Two drives of a robot's wrist run on the same line, one inside the other, and this is the outer one: it carries 185 Nm (370 in an emergency stop) at 1120 rpm from a spur wheel to a mitre gear, round an inner shaft of Ø30 that turns separately and needs support from it. Distances count back from the mitre gear's apex: the gear's hub (bore 55, key 10 wide) lies at 50 to 78 with a 1 mm shim behind it, a 60 × 130 × 31 ball bearing that fixes the line at 137 to 168, a needle bearing with a 55 mm inner ring at 360 to 385, and the wheel (bore 54.97, key 10 wide) at 450 to 486. Between the two bearings it passes through a Ø66 bore; everything runs in oil, 150 a year.

I start from thick-walled 42CrMo4 tube, which saves drilling a 436 mm bore, and turn it on a centre. The outside is Ø58 inside the Ø66 bore, so 4 mm stay free all round. The bore is Ø34, 2 mm clear of the inner shaft, and opens to Ø37 near each end for a drawn-cup needle bearing 20 mm wide. Both bearings sit clear of the shrunk-on gears, which would squeeze the bore.

The ball bearing is held between a Ø70 shoulder and a circlip, so it fixes the tube both ways. The shoulder's other side backs the mitre gear. Wheel and needle ring share one ground diameter of 55.01, so the ring passes over the wheel's seat.

Under the keyways 4 mm of wall remain. Counting only a 45/37 ring there, 185 Nm gives 19 MPa.

The model, in build123d:

```python
"""A5 tube, along z. The mitre gear's apex lies at z = -315, and the brief's distances count from there toward -z."""

import math
from typing import NamedTuple
from build123d import *

LEAD_IN = 0.5  # at each mouth of the bore
COUNTERBORE = {6: 11, 8: 15, 10: 18, 12: 20, 16: 26, 20: 33}  # DIN 974


def polar(r, angle, about=(0, 0)):
    return about[0] + r * math.cos(math.radians(angle)), about[1] + r * math.sin(math.radians(angle))


def up(z, x=0, y=0):
    return Plane((x, y, z), (1, 0, 0), (0, 0, 1))


def front(x, y=0, z=0):
    return Plane((x, y, z), (0, 1, 0), (1, 0, 0))


def outline(corners):
    """A face through corners (u, v), or (u, v, radius) where they are rounded."""
    with BuildSketch(mode=Mode.PRIVATE) as shape:
        with BuildLine():
            Polyline(*[c[:2] for c in corners], close=True)
        make_face()
        for u, v, radius in (c for c in corners if len(c) > 2):
            fillet(shape.vertices().sort_by_distance((u, v, 0))[0], radius)
    return shape.sketch


def hull(*discs):
    """The outline that a band takes round discs (u, v, radius), listed anticlockwise."""
    normals = []
    for a, b in zip(discs, discs[1:] + discs[:1]):
        normals.append(math.degrees(math.atan2(b[1] - a[1], b[0] - a[0]) - math.acos((a[2] - b[2]) / math.dist(a[:2], b[:2]))))
    with BuildSketch(mode=Mode.PRIVATE) as shape:
        with BuildLine():
            for k, (disc, after) in enumerate(zip(discs, discs[1:] + discs[:1])):
                sweep_angle = (normals[k] - normals[k - 1]) % 360
                ThreePointArc(*[polar(disc[2], normals[k - 1] + sweep_angle * t, disc) for t in (0, 0.5, 1)])
                Line(polar(disc[2], normals[k], disc), polar(after[2], normals[k], after))
        make_face()
    return shape.sketch


def turn(profile, on=Plane.XY, mode=Mode.ADD):
    """Revolves the corners (radius, height) about the plane's normal."""
    revolve(Plane(on.origin, on.x_dir, -on.y_dir) * outline(profile), Axis(on.origin, on.z_dir), mode=mode)


def pad(shape, on, height, mode=Mode.ADD, taper=0):
    """Extrudes a sketch, or a list of corners, from a plane."""
    extrude(on * (outline(shape) if isinstance(shape, list) else shape), height, on.z_dir, taper=taper, mode=mode)


def box(x0, x1, y0, y1, z0, z1, mode=Mode.ADD):
    pad([(x0, y0), (x1, y0), (x1, y1), (x0, y1)], up(z0), z1 - z0, mode)


def drill(*patterns):
    tools = []
    for holes in patterns:
        hole, full = holes.drill / 2, (holes.drill if holes.kind == "clear" else holes.d) / 2
        profile = [(0, 1), (COUNTERBORE[holes.d] / 2, 1), (COUNTERBORE[holes.d] / 2, -holes.sunk), (full, -holes.sunk)] if holes.sunk else [(0, 1), (full, 1)]
        if holes.through or holes.kind == "clear":
            profile += [(full, -holes.depth - 1), (0, -holes.depth - 1)]
        else:
            profile += [(full, -holes.depth), *([(hole, -holes.depth)] if hole < full else []), *([(hole, -holes.drilled)] if holes.drilled > holes.depth else []), (0, -holes.drilled - hole * math.tan(math.radians(31)))]
        with BuildPart(mode=Mode.PRIVATE) as tool:
            turn(profile)
        tools += [holes.face.location * Pos(u, v) * tool.part for u, v in holes.spots]
    add(tools, mode=Mode.SUBTRACT)


MODULE = 3  # all spur gears
PINION_Z, A1_Z, MAIN_Z, WRIST_Z, TRAIN_Z, IDLER_Z = 23, 110, 57, 61, 45, 60
A1_APART, MAIN_APART, WRIST_APART = (MODULE * (PINION_Z + z) / 2 for z in (A1_Z, MAIN_Z, WRIST_Z))
FAR_APART = MODULE * (TRAIN_Z + IDLER_Z) / 2
WRIST_LINES = {"A4": polar(WRIST_APART, 69), "A5": polar(WRIST_APART, 0), "A6": polar(WRIST_APART, -69)}  # y, z of the connecting shafts from the axis of A4
FORK_REAR = -483  # the face of the A4 carrier
INPUT_WALL = -712
A5_CROSS = -2 * FAR_APART
BIG_W = 31
SHIM_RING_T = 1  # DIN 988, picked in steps of 0.1 to set each mitre gear's mounting distance and the A6 shaft's end float
K5 = 0.012


def shrink(d):
    """The interference of a keyed shrink fit, which slides on at 150 C, under the heat that tempers the gears."""
    return 0.02 if d < 30 else 0.03 if d < 50 else 0.04 if d < 80 else 0.07


def tight(d):
    return d + shrink(d)


def stepped(start, *steps, lead=1):
    """The outside of a shaft, from (diameter, end) steps; each end and each rising shoulder has a lead-in."""
    corners, z = [], start
    for k, (d, end) in enumerate(steps):
        before, after = steps[k - 1][0] if k else 0, steps[k + 1][0] if k + 1 < len(steps) else 0
        low, high = min(lead, max(d - before, 0) / 5), min(lead, max(d - after, 0) / 5)
        corners += [(d / 2 - low, z), (d / 2, z + low)] if low >= 0.3 else [(d / 2, z)]
        corners += [(d / 2, end - high), (d / 2 - high, end)] if high >= 0.3 else [(d / 2, end)]
        z = end
    return corners


def grooved(corners, d, start, width):
    """The same outside with a circlip's groove."""
    k = next(k for k, (_, z) in enumerate(corners) if z > start + width)
    return [*corners[:k], (corners[k][0], start), (d / 2, start), (d / 2, start + width), (corners[k][0], start + width), *corners[k:]]


def bored(start, *steps, lead=LEAD_IN):
    """A bore, from (diameter, end) steps, with a lead-in at each mouth."""
    corners, z = [], start
    for d, end in steps:
        corners += [(d / 2, z), (d / 2, end)]
        z = end
    (r0, z0), (r1, z1) = corners[0], corners[-1]
    return [(r0 + lead, z0), (r0, z0 + lead), *corners[1:-1], (r1, z1 - lead), (r1 + lead, z1)]


class Key(NamedTuple):
    """DIN 6885: width, height, length, and depth in the shaft."""
    w: int
    h: int
    length: int
    depth: float


SHORT_KEY = Key(10, 8, 25, 5)


class Turned(NamedTuple):
    """A turned piece; keys are (key, shaft's diameter, height of its middle), keyway the key that its bore takes."""
    outside: list
    inside: list = []
    keys: tuple = ()
    keyway: Key = None


def key_top(key, d):
    return d / 2 - key.depth + key.h + 0.3


def lathe(shape):
    inside = shape.inside or [(0, shape.outside[0][1]), (0, shape.outside[-1][1])]
    turn(shape.outside + inside[::-1])
    for key, d, z in shape.keys:
        pad(hull((0, (key.length - key.w) / 2, key.w / 2), (0, (key.w - key.length) / 2, key.w / 2)), front(d / 2 - key.depth, 0, z), key.depth + 1, Mode.SUBTRACT)
    if shape.keyway:
        box(0, key_top(shape.keyway, 2 * min(r for r, _ in inside)), -shape.keyway.w / 2 - 0.01, shape.keyway.w / 2 + 0.01, inside[0][1] - 1, inside[-1][1] + 1, Mode.SUBTRACT)


def turned(shape, *holes):
    with BuildPart() as piece:
        lathe(shape)
        if holes:
            drill(*holes)
    return piece.part


PINION_W = 44
WHEEL_W = 36
STATION_STEP = 45
STATIONS = {axis: INPUT_WALL - 4 - PINION_W - STATION_STEP * k for k, axis in enumerate(WRIST_LINES)}  # where each wrist pinion begins
CLIP_D, CLIP_W = 57, 2.15  # groove for DIN 471 60 x 2


class Mitre(NamedTuple):
    """toe and back: the ends of its hub, from the apex."""
    module: float
    teeth: int
    face: int
    bore: int
    toe: int
    back: int
    key: Key

    @property
    def shoulder(self):
        return self.back + SHIM_RING_T

    def keyed(self, apex=0, way=1):
        return self.key, self.bore, apex + way * (self.toe + self.back) / 2


BIG_MITRE = Mitre(4, 30, 24, 55, 50, 78, SHORT_KEY)
NEEDLES_AT, NEEDLES_L = (STATIONS["A5"] + 4 + WHEEL_W, A5_CROSS - BIG_MITRE.shoulder - 20), 20  # clear of the shrink fits, which close the bore
TAIL_X, TAIL_W = STATIONS["A4"] + 4 + WHEEL_W + 20, 25  # needle bearing NKI 55/25 carries the tube's tail in the A4 reducer's input, clear of the A4 wheel's shrink fit
A5_TUBE = Turned(grooved(stepped(STATIONS["A5"] + 4, (55 + K5, TAIL_X + TAIL_W), (58, FORK_REAR - 8), (60 + K5, FORK_REAR + BIG_W), (70, A5_CROSS - BIG_MITRE.shoulder), (tight(55), A5_CROSS - BIG_MITRE.toe)), CLIP_D, FORK_REAR - CLIP_W, CLIP_W),
                 bored(STATIONS["A5"] + 4, (37, NEEDLES_AT[0] + NEEDLES_L), (34, NEEDLES_AT[1]), (37, A5_CROSS - BIG_MITRE.toe)),
                 keys=((SHORT_KEY, 55, STATIONS["A5"] + PINION_W / 2), BIG_MITRE.keyed(A5_CROSS, -1)))

result = turned(A5_TUBE)
```
